- Inner body of a water-cooled router spindle. It holds the stator, passes its heat to water and joins the two bearing ends.
- Datum: front face z = 0, rear face z = 185 mm.
- Steel stator: 76.08 mm outside, shrunk in from the front at z = 40 to 130. It must stay gripped through a 50 K rise against 1.27 N m. Winding heads, 64 mm across, reach z = 20 and 150.
- Stainless sleeve: slid on from the rear to close the water space. Bore 94 mm, 97.2 over the first 1.85, a lead-in from 95.6 to 94 over the next 3, and 93.5 over the last 10.5.
- Front housing: spigot 76.97 x 8 mm, six M4 screws on an 85 mm circle.
- Rear seat: 58.04 mm, pressed in 30 deep.
- Rear cap: four M5 screws on a 76 mm circle from 0°, with 5 mm water ports on that circle at ±25°.
- Water: 3 L/min, tight at 4 bar.
- 2,000 a year.

Both ports are at the rear, so the water needs a way back. Eight lengthwise channels, joined at alternate ends, take it to and fro. The rib at 0° stays whole and parts inlet from outlet. A 40 mm side cutter leaves each channel an 8 mm flat floor, 4 mm below the sleeve and 5 mm from the stator.

I turn the core from aluminium 6061-T6, which conducts heat well, then mill, drill and anodise it. Aluminium outgrows steel by 76 x 50 x 0.0000116 = 0.044 mm, so the stator's 0.08 mm interference in a 76 mm bore still grips. A 70 mm shoulder stops the stack.

Only two end lands, 94.03 and 93.53 mm, are tight in the sleeve. The ribs between them are 93.88 mm, so only the O-rings drag until the last 10 mm. A 97 mm collar stops it, and an O-ring near each end seals it.

CAD program (CadQuery, mm):

```python
"""Jacket core."""

import cadquery as cq
from math import cos, radians, sin

BODY_D = 100
FLANGE_L = 14
CORE_L = 185
SLEEVE_FIT = 0.03
RIB_PLAY = 0.12
JACKET_D = 94
REGISTER_D = 77
HEAD_ROOM_D = 70
CHANNELS, CHANNEL_FLOOR, CHANNEL_FLOOR_W, CHANNEL_R, CHANNEL_END, CROSSING_W = 8, 43, 8, 20, 20, 15  # the flanks have the side cutter's radius
GROOVE_D = 91
GROOVE_W = 2.8
GROOVE_END = 16
STOP_D = 97
STOP_L = 2
REAR_STEP_D, REAR_STEP_L, STEP_LEAD_L = 93.5, 10.5, 1.5  # where the sleeve's rear end grips the core
PORT_R, PORT_ANGLE = 38, 25
PORT_D, PORT_DEPTH, RISER_D, RISER_DEPTH = 5, 27.5, 4.5, 24
GROOVE_ZS = (GROOVE_END, CORE_L - GROOVE_END)
CHANNEL_ANGLES = [(i + 0.5) * 360 / CHANNELS for i in range(CHANNELS)]
FRONT_CROSSINGS, REAR_CROSSINGS = ([i * 360 / CHANNELS for i in range(first, CHANNELS, 2)] for first in (1, 2))
SEAT_D = 58
SEAT_L = 30
STATOR_D = 76
STACK_L = 90
STACK_AT = 54


def polar(r, angles):
    return [(r * cos(radians(a)), r * sin(radians(a))) for a in angles]


def circle_of(r, count, start=0):
    return polar(r, [start + i * 360 / count for i in range(count)])


FLANGE_TAP = (4, 0.7, 12)
CAP_TAP = (5, 0.8, 12)
FLANGE_HOLES = circle_of(42.5, 6)
CAP_HOLES = circle_of(PORT_R, 4)
PORTS = polar(PORT_R, (PORT_ANGLE, -PORT_ANGLE))
RISER_WAYS = polar(1, (CHANNEL_ANGLES[0], CHANNEL_ANGLES[-1]))

FRONT_LAND_D, RIB_D, REAR_LAND_D = JACKET_D + SLEEVE_FIT, JACKET_D - RIB_PLAY, REAR_STEP_D + SLEEVE_FIT
CORE_STEP = CORE_L - REAR_STEP_L - STEP_LEAD_L - 0.5
STATOR_Z = STACK_AT - FLANGE_L

# Outside and inside of the turned piece as (diameter, z), front to rear, with the corner chamfers drawn in
OUTSIDE = [(STOP_D - 2 * 0.3, 0), (STOP_D, 0.3), (STOP_D, STOP_L), (FRONT_LAND_D, STOP_L),
           (FRONT_LAND_D, GROOVE_END), (RIB_D, GROOVE_END), (RIB_D, CORE_STEP - 0.5), (REAR_LAND_D, CORE_STEP),
           (REAR_LAND_D, CORE_L - 0.8), (REAR_LAND_D - 2 * 0.8, CORE_L)]
INSIDE = [(REGISTER_D + 2 * 0.5, 0), (REGISTER_D, 0.5), (REGISTER_D, STATOR_Z - 2), (STATOR_D, STATOR_Z),
          (STATOR_D, STATOR_Z + STACK_L), (HEAD_ROOM_D, STATOR_Z + STACK_L), (HEAD_ROOM_D, CORE_L - SEAT_L),
          (SEAT_D, CORE_L - SEAT_L), (SEAT_D, CORE_L - 0.6), (SEAT_D + 2 * 0.6, CORE_L)]


def tap_holes(body, face, places, d, pitch, depth):
    """Blind tapped holes down from a face; their core goes three pitches further."""
    return body.copyWorkplane(face).pushPoints(places).cboreHole(d - pitch, d, depth, depth + 3 * pitch)


front_face = cq.Workplane(cq.Plane(origin=(0, 0, 0), xDir=(1, 0, 0), normal=(0, 0, -1)))
rear_face = cq.Workplane("XY", origin=(0, 0, CORE_L))

core = (
    cq.Workplane("XZ")
    .polyline([(d / 2, z) for d, z in OUTSIDE + INSIDE[::-1]])
    .close()
    .revolve(360, (0, 0, 0), (0, 1, 0))
)

for z in GROOVE_ZS:
    groove = (
        cq.Workplane("XY", origin=(0, 0, z - GROOVE_W / 2))
        .circle(BODY_D / 2)
        .circle(GROOVE_D / 2)
        .extrude(GROOVE_W)
    )
    core = core.cut(groove)

channels = (
    cq.Workplane("XY", origin=(0, 0, CHANNEL_END))
    .polarArray(CHANNEL_FLOOR + CHANNEL_R, CHANNEL_ANGLES[0], 360, CHANNELS)
    .slot2D(CHANNEL_FLOOR_W + 2 * CHANNEL_R, 2 * CHANNEL_R, 90)
    .extrude(CORE_L - 2 * CHANNEL_END)
)
core = core.cut(channels)

end = CHANNEL_END + CROSSING_W / 2  # ribs are crossed at alternate ends; the one between the ports is whole
crossing = cq.Workplane("XY").box(
    BODY_D / 2 - CHANNEL_FLOOR, JACKET_D / 2, CROSSING_W, centered=(False, True, True)
)
for angles, z in ((FRONT_CROSSINGS, end), (REAR_CROSSINGS, CORE_L - end)):
    for angle in angles:
        core = core.cut(crossing.translate((CHANNEL_FLOOR, 0, z)).rotate((0, 0, 0), (0, 0, 1), angle))

core = core.copyWorkplane(rear_face).pushPoints(PORTS).hole(PORT_D, PORT_DEPTH)
for port, way in zip(PORTS, RISER_WAYS):
    riser = (
        cq.Workplane(cq.Plane(origin=(*port, CORE_L - RISER_DEPTH), normal=(*way, 0)))
        .circle(RISER_D / 2)
        .extrude(BODY_D / 2 - PORT_R)
    )
    core = core.cut(riser)

core = tap_holes(core, front_face, FLANGE_HOLES, *FLANGE_TAP)
core = tap_holes(core, rear_face, CAP_HOLES, *CAP_TAP)

result = core
```
